- Front and side skin of a cutting robot's body. It must slide off forward with lid and arm in place.
- Datum: shoulder axis, x to the rear, z up from the base plate. The lid's underside is at z = 160.
- Inside: two decks with a front radius of 75 about the axis, flanks at 39° to the x axis, and sides at y = ±137. They lie at z = 30 to 38 and 122 to 130. The columns below and above them reach y = ±135.6.
- Fixing points with M4 threads: on each flank, 76.8 from the axis and 59 along from the radius, z = 147; at the front, 76 from the axis, z = 138.5.
- The rear panel's side strips start at x = 127, with inner faces at y = ±139. M4 screws enter them from outside at x = 138, z = 26 and 134.5, and need threads behind.
- A 3 mm key must enter the front at y = -2.8, z = 117 and y = 2.8, z = 43, to reach screws behind. It lies level, at 35° to the x axis, pointing outward.
- An M4 earth stud sits on the +y flank below the fixing point, z = 15.
- Sparks, dust. 1,000 a year.

One strip of 1.2 mm DC01 can follow the whole plan, so there are no seams in front where sparks land. It is laser cut flat with every hole, creased twice where flanks meet sides, and rolled to a 78 mm outer radius at the nose. Soft DC01 suits both. Red powder coat follows, but a 10 mm circle round the earth stud's hole is masked on the inside, so that the stud's toothed washer bites bare steel.

Inside, it clears the decks by 1.8 mm at the nose and 0.8 mm at the sides. It is 159.5 mm high, so 0.5 mm is left under the lid and it slides out.

The sides run 2 mm under the rear panel's strips to cover the joint. Beyond that, only two tabs a side continue, to x = 146. Each has a 6.75 mm hole for a clinch nut, because 1.2 mm sheet is too thin for an M4 thread. The nuts stand 2.55 mm in, to y = ±135.25, past the decks' edges, so they are pressed in with their flats level: at 7.9 mm across, the lower ones pass under the lower deck by 0.05 mm. Paint can use that up, and the columns' corners can stand in the nuts' way by up to 0.4 mm. So the rear panel comes off first, and the sides are sprung out by 1 mm each as the shell slides off. The nuts' hexagons, 1.3 mm high, then pass 0.5 mm outside the decks, and their round collars, 5.2 mm across, 0.6 mm outside the columns. Three 4.5 mm holes meet the fixing points. Two 8 mm holes in the nose let the key in at a slant, and a 4 mm hole takes the earth stud. Left open, the two key holes would each give sparks and dust 50 mm² to enter by. So a steel snap-in plug for an 8 mm hole closes each one after painting, and is taken out only to let the key in. Behind the skin the plug's legs may spread to 9 mm across at most, which leaves 0.5 mm to the decks.

CAD program (CadQuery, mm):

```python
"""Shell. One strip: a rolled nose, two cheeks, two flat sides, and tabs that run on under the rear panel."""

import math
import cadquery as cq

RISER_TOP = 121
BASE_T = 5
BASE_TOP, SHELL_H, SKIN = RISER_TOP + BASE_T, 160, 1.2
SHELL_TOP = BASE_TOP + SHELL_H
PANEL_H = SHELL_H - 0.5                   # the lid lies on the columns, so that shell and rear panel slide out under it
NOSE_R, CHEEK, SIDE_Y, SEAM_X = 78, 39, 139, 127
STRIP_Y = SIDE_Y + SKIN
STRIP_SCREWS = [(138, 152), (138, 260.5)]
BRACKET_HOLES = (8.5, 17)
SHELL_EARTH_Z = 141
CLINCH_D = 6.75
CHEEK_SCREW = 59                          # along the cheek from the end of the nose
DECK_T = 8
STANDOFF = 30
MID_Z = BASE_TOP + SHELL_H / 2
DECK_OUT = SHELL_TOP - STANDOFF           # outer and inner face of the upper deck
DECK_IN = DECK_OUT - DECK_T
COUNTER_ANGLE = 35
JACK_Y = -47
CLEAR = {2: 2.4, 3: 3.4, 4: 4.5, 5: 5.5, 6: 6.6, 8: 9}


def nose_plan(nose, side, corner, back):
    """The body's plan: the nose round the shoulder axis, the cheeks and their creases, and the sides up to the back."""
    sin, cos = math.sin(math.radians(CHEEK)), math.cos(math.radians(CHEEK))
    x, y = (cos * (side - corner) - (nose - corner)) / sin, side - corner
    crease = (x - corner * sin, y + corner * cos)
    return (
        cq.Workplane("XY")
        .moveTo(back, side)
        .lineTo(x, side)
        .tangentArcPoint(crease, relative=False)
        .lineTo(-nose * sin, nose * cos)
        .threePointArc((-nose, 0), (-nose * sin, -nose * cos))
        .lineTo(crease[0], -crease[1])
        .tangentArcPoint((x, -side), relative=False)
        .lineTo(back, -side)
        .close()
    )


def hole(angle, along, z, d):
    """A drill through the nose or a cheek, square to the skin at that angle."""
    return (
        cq.Workplane("YZ", origin=(NOSE_R - 3, along, z - BASE_TOP))
        .circle(d / 2)
        .extrude(6)
        .rotate((0, 0, 0), (0, 0, 1), angle)
    )


BRACKETS = [(270 - CHEEK, CHEEK_SCREW), (90 + CHEEK, -CHEEK_SCREW), (180, 0)]
SHELL_SCREWS = [(*place, DECK_OUT + z) for place, z in
                zip(BRACKETS, (BRACKET_HOLES[1], BRACKET_HOLES[1], BRACKET_HOLES[0]))]
JACK_ANGLE = math.degrees(math.asin(-JACK_Y / NOSE_R)) - COUNTER_ANGLE
JACK_Z = DECK_IN - 5
NOSE_HOLES = [(180 + JACK_ANGLE, 0, JACK_Z), (180 - JACK_ANGLE, 0, 2 * MID_Z - JACK_Z)]

tab_end = STRIP_SCREWS[0][0] + 8
part = nose_plan(NOSE_R, SIDE_Y, 2 * SKIN, tab_end).extrude(PANEL_H)
part = part.cut(nose_plan(NOSE_R - SKIN, SIDE_Y - SKIN, SKIN, tab_end + SKIN).extrude(PANEL_H))

(_, low), (_, high) = [(x, z - BASE_TOP) for x, z in STRIP_SCREWS]
lap, past = SEAM_X + 2, tab_end + 1
for z0, z1 in ((-5, low - 9), (low + 9, high - 7), (high + 7, SHELL_H + 5)):
    part = part.cut(
        cq.Workplane("XY")
        .box(past - lap, 2 * STRIP_Y, z1 - z0, centered=(False, True, False))
        .edges("|Y and <X")
        .fillet(1.5)
        .translate((lap, 0, z0))
    )
part = part.cut(
    cq.Workplane("XZ")
    .pushPoints([(x, z - BASE_TOP) for x, z in STRIP_SCREWS])
    .circle(CLINCH_D / 2)
    .extrude(STRIP_Y, both=True)
)

part = part.cut(hole(*BRACKETS[1], SHELL_EARTH_Z, 4))
for screw in SHELL_SCREWS:
    part = part.cut(hole(*screw, CLEAR[4]))
for jack in NOSE_HOLES:                   # a key reaches the belt tensioners; snap-in plugs close the holes
    part = part.cut(hole(*jack, 8))

result = part
```
